A 24 mm light beam runs along this horizontal tube between two mirror brackets. x is measured from a vertical rotation axis.

- An aluminium saddle and cap grip Ø38 from x = 50 to 130. A Ø3 pin enters 2.4 mm from above at x = 88.
- The brackets bear on end faces at x = 16.5 and 323, with Ø35.5 bores at least 6 mm deep.
- Each has M3 threads 23.7 mm from the centre line on one side (up at the outer end, down at the inner) and at ±16.5 across, 15 mm the other way. A Ø3 dowel sits at 16.5 across, 14.5 mm toward the single screw.
- Keep 12.5 mm radius clear about the rotation axis.
- The outer bracket with its mirror weighs 0.13 kg, centred near x = 350.

−15 to +25 °C; three a year.

Stiffness and straight ends matter here; strength doesn't. With a 33 mm bore the wall is 2.5 mm, which just holds the 2.4 mm pin. The 1.3 N tip load acts 220 mm beyond the saddle and bends the tube by 1.3 × 220³ / (3 × 69,000 × 44,100) = 0.0015 mm.

Aluminium 6061-T6 shrinks with its saddle, so the grip stays even in the cold. I turn it from thick-walled tube, which leaves a solid flange at each end with no weld or glue. The flanges are then milled to 40 mm wide, with a lug for the single screw.

They are 10 mm thick. At the two corner screws, notches 4 mm deep take the heads close beside the tube.

Noses of Ø35.46 centre the brackets. The outer is 5.8 mm long; the inner only 4 mm, so that it ends where the clear space about the axis begins.

The part in FreeCAD (millimetres):

```python
"""Tube."""

import FreeCAD as App
import Part
from FreeCAD import Vector
from math import atan2, cos, degrees, radians, sin


def polar(r, angle):
    return r * cos(radians(angle)), r * sin(radians(angle))


BEAM_R = 12.5  # kept clear for the 24 mm beam that leaves down the axis
POST_D = 2.184  # 2-56 UNC; the tube has no screw of this size
CLEAR = {POST_D: 2.35, 2.5: 2.9, 3: 3.4, 4: 4.5, 5: 5.5}
SMALL_PIN = (3, 6)
SLIP, PRESS = 0.02, 0.02  # a dowel's loose hole or slot is so much over, its tight hole so much under
PILOT = 0.02  # a pilot's clearance, a side
EDGE = 0.3
ROLL_PIN_X = 88
TUBE_R, TUBE_BORE_R, TUBE_START, TUBE_END, END_T = 19, 16.5, 16.5, 323, 10
END_HALF, END_HIGH, LUG_HIGH, LUG_HALVES = 20, 19.25, 28.5, (15, 7.2)
LUG_BLEND = 3.2
LUG_SCREW, CORNER_SCREWS = [(0, 23.7)], [(-16.5, -15), (16.5, -15)]
NOTCH_R, NOTCH_DEEP = 12.5, 4
END_DOWEL, END_DOWEL_DEPTHS = (16.5, 14.5), (3.2, 3.3)  # in tube and bracket
NOSE_R = 17.75
NOSES = (5.8, TUBE_START - BEAM_R)


def on_top(points, z):
    return [Vector(x, y, z) for x, y in points]


def drilled(shape, places, d, depth):
    return shape.cut([Part.makeCylinder(d / 2, depth, p, Vector(0, 0, -1)) for p in places])


def blind_reamed(shape, places, d, depth):
    shape = drilled(shape, places, d, depth)
    return drilled(shape, places, d - 0.2, depth + 0.5)


def end_flange():
    """A flange with the outline that the tube and the brackets' rings share, lug up."""
    side = [(END_HALF, -END_HIGH), (END_HALF, END_HIGH), (LUG_HALVES[0], END_HIGH), (LUG_HALVES[1], LUG_HIGH)]
    points = on_top(side + [(-y, z) for y, z in reversed(side)], 0)
    flange = Part.Face(Part.makePolygon(points + points[:1])).extrude(Vector(0, 0, -END_T))
    corners = on_top([(-LUG_HALVES[0], END_HIGH), (LUG_HALVES[0], END_HIGH)], -END_T / 2)
    blends = [e for e in flange.Edges if any(e.CenterOfMass.distanceToPoint(c) < 0.01 for c in corners)]
    return flange.makeFillet(LUG_BLEND, blends)


def pilot_nose(height):
    r = NOSE_R - PILOT
    nose = Part.makeCylinder(r, height - EDGE)
    return nose.fuse(Part.makeCone(r, r - EDGE, EDGE, Vector(0, 0, height - EDGE)))


TUBE_ENDS = [
    App.Placement(Vector(TUBE_END, 0, 0), App.Rotation(Vector(0, 1, 0), Vector(0, 0, 1), Vector(1, 0, 0), "ZXY")),
    App.Placement(Vector(TUBE_START, 0, 0), App.Rotation(Vector(0, 1, 0), Vector(0, 0, -1), Vector(-1, 0, 0), "ZXY")),
]
NOTCHES = [polar(END_HIGH + NOTCH_R, degrees(atan2(z, y))) for y, z in CORNER_SCREWS]

tube = Part.makeCylinder(TUBE_R, TUBE_END - TUBE_START, Vector(TUBE_START, 0, 0), Vector(1, 0, 0))
for end, nose in zip(TUBE_ENDS, NOSES):
    flange = end_flange().fuse(pilot_nose(nose))
    flange = drilled(flange, on_top(NOTCHES, NOTCH_DEEP - END_T), 2 * NOTCH_R, NOTCH_DEEP)
    flange = drilled(flange, on_top(LUG_SCREW + CORNER_SCREWS, 0), CLEAR[3], END_T)
    flange = blind_reamed(flange, on_top([END_DOWEL], 0), SMALL_PIN[0] - PRESS, END_DOWEL_DEPTHS[0])
    tube = tube.fuse(flange.transformed(end.toMatrix()))
tube = tube.removeSplitter()

bore_length = TUBE_END - TUBE_START + sum(NOSES)
tube = tube.cut(Part.makeCylinder(TUBE_BORE_R, bore_length, Vector(TUBE_START - NOSES[1], 0, 0), Vector(1, 0, 0)))
tube = tube.cut(Part.makeCylinder((SMALL_PIN[0] + SLIP) / 2, TUBE_R, Vector(ROLL_PIN_X, 0, TUBE_R / 2)))

result = tube.removeSplitter()
Part.show(result)
```
